Each wing of a 120 m/s drone ends in a slim pod, whose mass should lie forward to help the wing resist flutter. It rests against a saddle of 16 mm radius on its inboard side, and two M3 screws, 35 and 85 mm ahead of its rear face, pass through that side into threads in the wing. A tail cone closes the rear with a spigot 24.8 mm in diameter and 14 mm long. Launch brings 15 g, sea landings bring salt water, and the pod must come off with a hex key from outboard. 100 a year.

The saddle fixes the diameter at 32 mm, so the pod is turned from bright 6061 bar of that size and the cylinder needs no cut.

Mass is placed by drilling. A 25 mm bore runs 114 mm in from the rear and takes the tail cone's spigot; the last 61 mm stay solid. Of some 0.18 kg, nearly half is in the nose. The centre of mass lies about 95 mm from the rear face, 35 mm ahead of the point midway between the screws. The front 52 mm curve down to a 6 mm flat.

For each screw, a 6.5 mm hole through the outboard wall admits head and key. The head seats in a shallow spot-face on the far wall, with 3 mm of metal beneath and a 3.4 mm clearance hole. At 15 g the pod pulls only 27 N.

Paint keeps salt off the outside only. The key holes let the sea into the bore, and without a drain some 17 g of water would stay below them with the wing level, behind the centre of mass. So a 4 mm drain hole runs through the top wall and another through the bottom, 20 mm ahead of the rear face and so clear of the spigot; with both, one pod fits either wing. It is anodised all over, bore included, before it is painted, and rinsed with fresh water through the key holes after each sea landing.

The part in CadQuery (millimetres):

```python
"""Tip pod. Along Z: an empty housing with a solid nose as its ballast. Its screws go in from outboard."""

import cadquery as cq

POD_D = 32
POD_BORE = 25
POD_X = 925
POD_L = 175
POD_NOSE = 52
POD_HOLLOW = 114
POD_SCREWS = (960, 1010)
POD_DRAIN_D = 4
POD_DRAIN_Z = 20  # ahead of the rear face, clear of the tail cone's spigot

POD_SEAT = POD_BORE / 2 + 0.5

pod = (
    cq.Workplane("XZ")
    .moveTo(0, 0)
    .lineTo(POD_D / 2, 0)
    .lineTo(POD_D / 2, POD_L - POD_NOSE)
    .tangentArcPoint((3, POD_L), relative=False)
    .lineTo(0, POD_L)
    .close()
    .revolve(360, (0, 0, 0), (0, 1, 0))
)
pod = pod.cut(cq.Workplane("XY").circle(POD_BORE / 2).extrude(POD_HOLLOW))

screws = [(0, x - POD_X) for x in POD_SCREWS]
heads = (
    cq.Workplane("YZ", origin=(-POD_SEAT, 0, 0))
    .pushPoints(screws)
    .circle(6.5 / 2)
    .extrude(POD_SEAT + POD_D)
)
shanks = cq.Workplane("YZ").pushPoints(screws).circle(3.4 / 2).extrude(-POD_D)
pod = pod.cut(heads).cut(shanks)

# top and bottom, so that one pod drains on either wing
drain = (
    cq.Workplane("XZ")
    .center(0, POD_DRAIN_Z)
    .circle(POD_DRAIN_D / 2)
    .extrude(POD_D, both=True)
)
result = pod.cut(drain)
```
